In each rod joint of a robot's linkage, a 20 mm pin carries two ball bearings, and something must hold their inner rings on it. That is this part, 800 a year at four per robot. The outermost inner ring is 20 mm inside and 27 mm outside, and the outer ring, which turns against it, starts at 27.2 mm. The pin ends 0.5 mm below the ring's face and has an M8 thread in its middle. A fixed cap closes the joint, leaving a room 36 mm wide and 8 mm high above the ring. The part stays clamped for life, in grease.

Height decides the shape. A socket head for M8 is already 8 mm high and would fill the room on its own, so the screw must be countersunk. Its head is 17.9 mm across and just under 5 mm high. A disc of 5 mm therefore takes it flush, and 3 mm stays free below the cap.

The outside is 26 mm. It presses on the inner ring over a band about 2.4 mm wide, after the ring's own rounding, and keeps clear of the outer ring. Since the pin ends 0.5 mm lower, the force goes into the ring.

I turn it from C45 bar: countersink and 9 mm hole in one chucking, then part off and face the back. Beside the countersink 4 mm of steel remain.

The part in CadQuery (millimetres):

```python
"""Pivot retainer."""

import cadquery as cq

CLEAR = {3: 3.4, 4: 4.5, 5: 5.5, 6: 6.6, 8: 9, 10: 11, 16: 18}
SUNK = {3: (6.72, 2), 8: (17.92, 5)}  # ISO 10642: head, key
SPACER_D = 26
RETAINER_T = 5

d = SPACER_D

washer = (
    cq.Workplane("XY")
    .circle(d / 2)
    .extrude(RETAINER_T)
    .faces(">Z")
    .edges()
    .chamfer(0.5)
    .faces(">Z")
    .workplane(origin=(0, 0, RETAINER_T))
    .cskHole(CLEAR[8], SUNK[8][0], 90)
)

result = washer
```
